Along each upper long edge of an equipment container runs a rail that carries the roof's edge and closes the wall below. Positions are from the container's mid-length, heights above ground.

- It runs between two corner fittings whose inner faces are 3,680 mm apart.
- Four uprights, 50 mm square, end under it at 2,010 mm. They are centred at 545 and 1,125 mm to each side.
- The 3 mm roof sheet lies on it at 2,060 mm.
- Roof beams 50 mm square meet its inner side at 375 and 1,125 mm to each side.
- The widest gap, 1,040 mm, lies above a sealed door. A 100 kg person may stand over its middle.
- Outer face flush with the uprights; exposed to rain.
- Quantity: 80 a year.

The uprights and roof beams that meet this rail are 50 mm deep or high, so a stock square tube of 50 x 50 x 3 mm fits without any shaping. It is mild steel, sawn square to 3,680 mm, welded between the fittings and painted against the rain.

The door gap decides whether it is strong enough. With 100 kg at mid-gap the moment is 981 x 1,040 / 4 = 255,000 N mm. The tube's section modulus is 7,790 mm³, which gives 33 MPa against a yield of 235. It sags 981 x 1,040³ / (48 x 210,000 x 195,000) = 0.6 mm, little enough for the sealed door beneath.

The roof beams load the rail on its inner side only and so try to twist it. A closed tube resists that far better than an angle or channel of the same size. Its flat top and underside also give the roof sheet and the wall a straight seam.

The part in build123d (millimetres):

```python
"""Side top rail, drawn about its own middle, which lies 2,035 mm above ground: X runs along the container, Y up, Z outward."""

from build123d import *

LENGTH = 4000
FITTING_X = 160
BAY_X = LENGTH / 2 - FITTING_X
TUBE = 50
TUBE_T = 3
CUT = Mode.SUBTRACT


def tube(plane, w, h, t, length):
    """A hollow section, centred on the plane."""
    with BuildSketch(plane.offset(-length / 2)) as profile:
        RectangleRounded(w, h, 2 * t)
        RectangleRounded(w - 2 * t, h - 2 * t, t, mode=CUT)
    extrude(profile.sketch, length, dir=plane.z_dir)


high = TUBE
deep = TUBE
length = 2 * BAY_X
t = TUBE_T

with BuildPart() as p:
    tube(Plane.YZ, high, deep, t, length)

result = p.part
```
